Inside a mechanical index finger, a link pulls the middle joint closed and works the fingertip as well. Datum: its lower pin, z toward the upper pin, y toward the back of the finger; mm.

- At the origin: a rocker arm 3.4 wide with a 2.03 eye, on a 2.02 pin that must be held by this link.
- At z 37.3: a 1.99 pin that turns in this link and is fixed in the next finger segment.
- At z 41.45, y 0.55: a second link, 3 wide with a 2.03 eye, on another 2.02 pin held by this one.
- A 3 mm drive screw crosses the centre plane from front to back, up to z 13, when the finger closes.
- The channel round it is 7.6 wide.
- Pull: 12 N in use, about 100 N when the closed finger jams on its tip. The second link then also pulls its pin toward the front, square to this link, with about 36 N.

Twenty are needed a year. Greased, indoors.

A drive screw has to pass through the middle of this link, so its lower half is a fork. It is cut from phosphor bronze strip, which runs directly on the hard steel pin.

The link is 6 mm wide and has 0.8 mm on each side in the channel. A 3.6 mm slot runs up to z 17. It clears the screw by 0.3 mm on each side and takes the rocker arm with 0.1 mm. A second slot, 3.2 mm wide, opens the top end for the next link. Between them about 18 mm stays solid.

All three holes are reamed to 2 H7, 2.00 to 2.01 mm. The 2.02 mm pins are pressed into both cheeks, so they need no clips. The 1.99 mm pin turns freely.

The lower eye is weakest in pull: two cheeks 1.2 mm thick with 0.85 mm walls, 4.1 mm² in all. A jam puts 100 / 4.1 = 24 MPa there.

Bending asks more of the top fork. The second link's 36 N acts 4.1 mm above the middle pin. Just below that pin are two cheeks 1.4 mm thick and 3 mm deep, with a section modulus of 4.2 mm³ and an area of 8.4 mm². They see 36 × 4.1 / 4.2 = 35 MPa from bending and 100 / 8.4 = 12 MPa from pull, 47 MPa in all. Even soft phosphor bronze yields only above 100 MPa.

CAD program (build123d, mm):

```python
"""Index long link. Forked round the lead screw. A finger's reaches past its pin to work the tip link."""

from collections import namedtuple
from math import atan2, degrees
from build123d import *

ADD = Mode.ADD
CUT = Mode.SUBTRACT
LEAD_IN = 0.3
Digit = namedtuple("Digit", "name at lean first second tip bent reach")
REACH = 80
OUTER_Y = 14
INDEX = Digit("Index", (32, OUTER_Y, 198), (7.5, 0, 0), 45, "Medium", "Finger", 39, REACH)
ROCKER_OUT = (-5.3, 11.9)
SECOND_PIN = (-3.9, 4.2)  # long link in the second segment, from the middle hinge
LINK_NOSE = (-3.2, 8.3)  # tip link on the long link, from the middle hinge
THUMB_PIN = (-5, 4.5)
PIN_HOLE = 2
LINK_EYE_R = 1.85
EYE_LEAD_IN = 0.2
MILL_R = 1.5  # inside corners keep the cutter's radius
LINK_W = 6
EYE_W = 3
FORK_W = 3.2
SCREW_WAY = 3.6
LONG_SHANK_R, NOSE_FORK, FORK_MIN, FORK_SHORT, THUMB_BLADE = 1.5, 6.4, 14.5, 28, 9
BLOCK = 16


def V(pair):
    return Vector(*pair)


def turned(pair, angle):
    return V(pair).rotate(Axis.Z, angle)


def bearing_of(v):
    return degrees(atan2(v.Y, v.X))


def beyond(pair, length):
    """A place given from a hinge that lies so far up the digit."""
    return pair[0], pair[1] + length


def outline(points, radius=0, rounded=None):
    with BuildSketch() as sketch:
        with BuildLine():
            Polyline(*points, close=True)
        make_face()
        if radius:
            corners = points if rounded is None else rounded
            fillet([v for v in sketch.vertices() if any((Vector(v) - V(c)).length < 1e-4 for c in corners)], radius)
    return sketch.sketch


def strap(*eyes, path, radius):
    """A link's side view: a shank along the path, and an eye at each pin."""
    with BuildSketch() as sketch:
        for a, b in zip(path, path[1:]):
            SlotCenterPoint((V(a) + V(b)) / 2, V(b), 2 * radius)
        with Locations(*map(V, eyes)):
            Circle(LINK_EYE_R)
    return sketch.sketch


def disc(at, radius):
    with BuildSketch() as sketch:
        with Locations(V(at)):
            Circle(radius)
    return sketch.sketch


def window(x0, x1, y0, y1, radius=0):
    return outline([(x0, y0), (x1, y0), (x1, y1), (x0, y1)], radius)


def across(sketch, x0, x1, mode=ADD):
    """A side view (y, z) extruded from x0 to x1."""
    extrude(Plane.YZ.offset(x0) * sketch, x1 - x0, dir=(1, 0, 0), mode=mode)


def centred(sketch, width, mode=ADD):
    across(sketch, -width / 2, width / 2, mode)


def through(sketch, y0, y1, mode=ADD):
    """A front view (x, z) extruded from y0 to y1."""
    extrude(Plane.XZ.offset(-y0) * sketch, y1 - y0, dir=(0, 1, 0), mode=mode)


def groove(width, z0, z1, y0, y1, radius=MILL_R):
    """A milled way along the middle of a digit's piece."""
    through(window(-width / 2, width / 2, z0, z1, radius), y0, y1, CUT)


def shoulders(width, z):
    """Thins a link to a blade from z on."""
    for side in (-1, 1):
        through(window(side * width / 2, side * BLOCK, z, z + BLOCK, MILL_R), -BLOCK, BLOCK, CUT)


def pin_holes(*places, mouth, d=PIN_HOLE, sides=(-1, 1), lead_in=LEAD_IN):
    """Holes along x, countersunk where they come out at x = mouth."""
    for at in places:
        centred(disc(at, d / 2), 2 * BLOCK, CUT)
        for side in sides:
            countersink((side * mouth, *tuple(at)[:2]), (-side, 0, 0), d, lead_in)


def link_eyes(*places, width, d=PIN_HOLE):
    """A link is countersunk on the side that its pins come from."""
    pin_holes(*places, mouth=width / 2, d=d, sides=(1,), lead_in=EYE_LEAD_IN)


def countersink(at, way, d, depth=LEAD_IN):
    over = 0.1
    with Locations(Plane(at, z_dir=way).offset(-over)):
        Cone(d / 2 + depth + over, d / 2, depth + over, align=(Align.CENTER, Align.CENTER, Align.MIN), mode=CUT)


def link_pin_of(digit):
    """Where the long link ends, from the first segment's root."""
    return beyond(SECOND_PIN if digit.second else THUMB_PIN, digit.first)


def long_link_eyes(digit):
    """The long link's pins in its own frame, in which it lies along z, and the angle at which it sits."""
    span = V(link_pin_of(digit)) - V(ROCKER_OUT)
    angle = bearing_of(span) - 90
    return V((0, span.length)), turned(V(beyond(LINK_NOSE, digit.first)) - V(ROCKER_OUT), -angle), angle


digit = INDEX

pin, nose, _ = long_link_eyes(digit)
eyes = [V((0, 0)), pin, nose] if digit.second else [V((0, 0)), pin]
with BuildPart() as link:
    centred(strap(*eyes, path=eyes, radius=LONG_SHANK_R), LINK_W)
    groove(SCREW_WAY, -BLOCK, max(FORK_MIN, digit.first - FORK_SHORT), -BLOCK, BLOCK)
    if digit.second:
        groove(FORK_W, nose.Y - NOSE_FORK, nose.Y + BLOCK, -BLOCK, BLOCK)
    else:
        shoulders(EYE_W, pin.Y - THUMB_BLADE)
    link_eyes(pin, width=LINK_W if digit.second else EYE_W)
    link_eyes(*eyes[::2], width=LINK_W)

result = link.part
```
